Four of these steady a plastic powder hopper between the posts of a drone's frame, without rattle and without scuffing it. From the axis of the upright 18 mm post, the hopper's flank is 12 mm away and has a round-edged vertical groove, whose floor is 18 mm wide and 19 mm from the axis; the flank is straight over a height of 31 mm. On a 15 degree slope the full hopper, about 9 kg, leans on two of them with some 12 N each. The piece is pushed in after the hopper is in place, meets dust and damp, and is needed 480 times a year.

Rattle is prevented by preload, so the pad is made thicker than its gap. Between post and groove floor there are 10 mm; the pad measures 10.8 mm there when free. At 60 Shore A, with a face of 16 x 20 mm, that 7% squeeze presses with roughly 85 N at first. The 12 N lean can't lift it off, even after the plastic wall has given way a little.

EPDM stands weather and is soft enough not to mark the hopper. The pad's 16 mm width leaves about 1 mm to each side of the groove's floor, so it also limits how far the hopper can shift lengthwise. On the other side a hollow of 18 mm diameter reaches 4 mm round the post, so the pad centres itself there while its adhesive sets. The outline is constant over the 20 mm height, so it is cut from slab and needs no mould.

CAD program (CadQuery, mm):

```python
"""Hopper pad. The origin is the post's axis. Drawn free: the hopper's groove, toward -Y, squeezes it."""

import cadquery as cq

POST_D, POST_XY = 18, 128
HOPPER_W = 232
GROOVE_W, GROOVE_DEPTH = 16, 7
PAD_H = 20
PAD_SQUEEZE = 0.8
PAD_WRAP = 4

reach = POST_XY - HOPPER_W / 2 + GROOVE_DEPTH + PAD_SQUEEZE
post = cq.Workplane("XY").circle(POST_D / 2).extrude(PAD_H)
pad = (
    cq.Workplane("XY", origin=(0, -reach, 0))
    .box(GROOVE_W, reach - POST_D / 2 + PAD_WRAP, PAD_H, centered=(True, False, False))
    .cut(post)
)

result = pad
```
